When the robot's door shuts, a gap stays between its rear edge and the body. I'd like it closed softly, against draughts and for the sake of fingers.

The leaf is 4 mm polycarbonate, curved to an outer radius of 200 mm, 680 mm high, with 10 mm corners. Take the outer corner of its rear edge as datum. The body's side wall lies about 6.3 mm beyond it, measured along the leaf's outer face, and leans away by 24 degrees from square to the leaf. On the outer face only the first 11 mm from the edge are free; then come screw heads.

The drive presses the closing edge with just 5.9 N, and a magnet must still catch, so the seal may resist only lightly. It sees grease, cleaner and a few hundred closings a day. 2,000 a year.

With only 5.9 N to close the door, a squeezed bulb seal along 650 mm could hold it open. A thin lip that bends needs far less, so the profile is a flat foot with one lip.

The foot is 8 mm wide and 1.2 mm thick, and is taped to the leaf's outer face within the free 11 mm. The lip leaves the foot at the leaf's edge, leans 4 mm outward and reaches 9.9 mm past the edge. There it overlaps the body's wall by 1.5 mm. The extruded profile alone may vary by 0.5 mm, and the moulded wall by as much again, so an overlap of 0.4 mm would leave gaps of up to 0.6 mm; with 1.5 mm, at least 0.5 mm remains. The lip is only 0.7 mm thick, so it presses about as lightly as a 1 mm lip would with 0.4 mm of overlap, and gives way to a finger too. Its closing force is still to be tested.

The section is constant, so it is extruded and cut to 650 mm, which ends short of the leaf's round corners. EPDM keeps its spring over many bends and stands cleaners, but oils and fats slowly swell and soften it, so all grease must be wiped off daily.

The model, in build123d:

```python
"""Door seal. The origin is the middle of the foot, on the leaf's outer face, 4.2 mm in from the leaf's edge and at half the seal's length; x points past the edge, y outward, z along the edge."""

import math
from build123d import *

DRAFT = 1
COLUMN_HALF = 127
CABIN_Y = 150                                               # the body's side wall begins here, so far behind the robot's middle
DOOR_HALF = 253
DOOR_R = 200
DOOR_X = DOOR_HALF - DOOR_R
SEAL_ANGLE, SEAL_L, SEAL_LIP, SEAL_LEAN, SEAL_PRESS = 155.5, 650, 0.7, 4, 1.5   # on the rear edge; it overlaps the wall by more than profile and wall vary


def sin(degrees):
    return math.sin(math.radians(degrees))


def cos(degrees):
    return math.cos(math.radians(degrees))


def tan(degrees):
    return math.tan(math.radians(degrees))


def radial(r, angle, z):
    """A place at radius r and so many degrees from the front, its z pointing outward and its y up."""
    return Plane((r * sin(angle), -r * cos(angle), z), x_dir=(cos(angle), sin(angle), 0), z_dir=(sin(angle), -cos(angle), 0)).location


def on_leaf(r, angle, z):
    """The same about the right leaf's centre."""
    return Pos(DOOR_X, 0) * radial(r, angle, z)


def seal_section():
    """A foot, and a lip that leans past the leaf's edge on to the body's side wall, unbent; x along the leaf, y outward"""
    foot = on_leaf(DOOR_R, SEAL_ANGLE, 0).position
    wall = COLUMN_HALF - (foot.Y + 10 - CABIN_Y) * tan(DRAFT)
    reach = (wall - SEAL_PRESS - foot.X - SEAL_LEAN * sin(SEAL_ANGLE)) / cos(SEAL_ANGLE)
    slope = math.degrees(math.atan2(SEAL_LEAN, reach - 4))
    shoulder = 4 + (1.2 - SEAL_LIP / cos(slope)) / tan(slope)       # from here on the lip is evenly thick
    return [(-4, 0), (4, 0), (reach, SEAL_LEAN), (reach - SEAL_LIP * sin(slope), SEAL_LEAN + SEAL_LIP * cos(slope)), (shoulder, 1.2), (-4, 1.2)]


with BuildPart() as p:
    with BuildSketch():
        Polygon(*seal_section(), align=None)
    extrude(amount=SEAL_L / 2, both=True)

result = p.part
```
